Four of these per drone, 400 a year, lock the folding arms open. Wet fingers must tighten and free them.

Datum: the arm's axis, at the plane where the joint's cone measures 33 mm across; x runs outward. The cone is split, half on the body and half on the arm, and narrows outward at 8° a side. The body's half ends at x 7. After it the arm has a plain 28 mm neck, an M30 × 1.5 thread from x 19.5 to 32, and a 25 mm carbon tube.

The part must draw both halves together without play, also when the cones have worn. Backed off, it must clear the body's half so the arm can fold, yet never come off the arm. Rain must not enter along the tube. A plate on the body stands 3 mm inboard of the datum. The joint passes 29 N m of bending in flight.

Everything inside is round on one axis, so I turn it from 6061-T6: cone, thread and seal groove in one chucking, which keeps them true to each other.

The cone opens at 33 mm with the joint's 8°. The M30 × 1.5 thread overlaps the arm's by 11.5 mm when tight. The outer lip starts at x 34, 2 mm past the arm's thread. The collar can therefore travel 2 mm beyond its seat, which takes up 2 × tan 8° = 0.28 mm of wear in radius.

A set screw at x 10.5 reaches in to the plain neck. It meets the thread after 7.5 mm, five turns. By then the mouth has cleared the body's half by 0.5 mm, and the collar stays on.

The lip holds a 25 × 1.5 O-ring on the tube, against rain and against shaking loose. For grip, the 38.5 mm body has six flutes with fine grooves between them, and a scalloped 45 mm flange that also stiffens the mouth. How stiff the joint is at 29 N m is to be tested.

The model, in CadQuery:

```python
"""Lock collar. The brief's x is z here, from the same datum."""

import math
import cadquery as cq

TUBE_D = 25
THREAD_D = 30
KEEPER_AT = 10.5
KEEPER_ANGLE = 240
CONE_R = 16.5
CONE_ANGLE = 8
COLLAR_L = 38
COLLAR_D = 38.5
COLLAR_TIP_D = 32
COLLAR_GROOVE_Z = 35.2
COLLAR_FLANGE_D, COLLAR_FLANGE_T, COLLAR_LIP = 45, 2.5, 4
FLUTES, FLUTE_D, FLUTE_DEPTH, SCALLOP_DEPTH = 6, 16, 0.9, 2.2
RIB_ANGLES, RIB_D, RIB_DEPTH = (18, 26, 34, 42), 8, 0.2
SEAL_GROOVE_D, SEAL_GROOVE_W, SEAL_AT = 27.5, 2, 36  # O-ring 25 x 1.5
RING_GROOVE_W = 1
RING_GROOVE_DEPTH = 0.4


def sin(a):
    return math.sin(math.radians(a))


def cos(a):
    return math.cos(math.radians(a))


def tan(a):
    return math.tan(math.radians(a))


def spin(profile):
    """Revolves a profile of (radius, z) about z."""
    return cq.Workplane("XZ").polyline(profile).close().revolve(360, (0, 0, 0), (0, 1, 0))


def ring_groove(d, z):
    r0, r1 = d / 2 - RING_GROOVE_DEPTH, d / 2 + 1
    return spin([(r0, z), (r1, z), (r1, z + RING_GROOVE_W), (r0, z + RING_GROOVE_W)])


def posts_around(r, start, z, d, length):
    return cq.Workplane("XY", origin=(0, 0, z)).polarArray(r, start, 360, FLUTES).circle(d / 2).extrude(length)


GRIP_END, NUT_Z = COLLAR_L - 5.5, KEEPER_AT + 4
KEEPER_WAY = cq.Vector(cos(KEEPER_ANGLE), sin(KEEPER_ANGLE), 0)
COLLAR_OUTSIDE = [(COLLAR_FLANGE_D / 2, 0), (COLLAR_FLANGE_D / 2, COLLAR_FLANGE_T), (COLLAR_D / 2, COLLAR_FLANGE_T), (COLLAR_D / 2, GRIP_END),
                  (COLLAR_TIP_D / 2, GRIP_END + 2.5), (COLLAR_TIP_D / 2, COLLAR_L - 1), (COLLAR_TIP_D / 2 - 1, COLLAR_L)]
LIP_R, LIP_Z, RELIEF_R, RELIEF_W = TUBE_D / 2 + 0.25, COLLAR_L - COLLAR_LIP, THREAD_D / 2 + 0.2, 3
CONE_L = (CONE_R - RELIEF_R) / tan(CONE_ANGLE)
COLLAR_INSIDE = [(LIP_R, COLLAR_L), (LIP_R, LIP_Z), (RELIEF_R, LIP_Z), (RELIEF_R, LIP_Z - RELIEF_W), (THREAD_D / 2, LIP_Z - RELIEF_W), (THREAD_D / 2, NUT_Z),
                 (RELIEF_R, NUT_Z), (RELIEF_R, CONE_L), (CONE_R, 0)]
FLUTE_R, SCALLOP_R, RIB_R = COLLAR_D / 2 - FLUTE_DEPTH + FLUTE_D / 2, COLLAR_FLANGE_D / 2 - SCALLOP_DEPTH + FLUTE_D / 2, COLLAR_D / 2 - RIB_DEPTH + RIB_D / 2

seal_groove = cq.Workplane("XY", origin=(0, 0, SEAL_AT - SEAL_GROOVE_W / 2)).circle(SEAL_GROOVE_D / 2).extrude(SEAL_GROOVE_W)
keeper_hole = cq.Workplane(cq.Plane((0, 0, KEEPER_AT), (0, 0, 1), KEEPER_WAY)).circle(3 / 2).extrude(COLLAR_D)

collar = (
    spin(COLLAR_OUTSIDE + COLLAR_INSIDE)
    .cut(ring_groove(COLLAR_TIP_D, COLLAR_GROOVE_Z))
    .cut(seal_groove)
    .cut(posts_around(FLUTE_R, 0, COLLAR_FLANGE_T, FLUTE_D, COLLAR_L))
    .cut(posts_around(SCALLOP_R, 0, 0, FLUTE_D, COLLAR_FLANGE_T))
)
for angle in RIB_ANGLES:
    collar = collar.cut(posts_around(RIB_R, angle, COLLAR_FLANGE_T + 0.5, RIB_D, COLLAR_L))
collar = collar.cut(keeper_hole)

result = collar
```
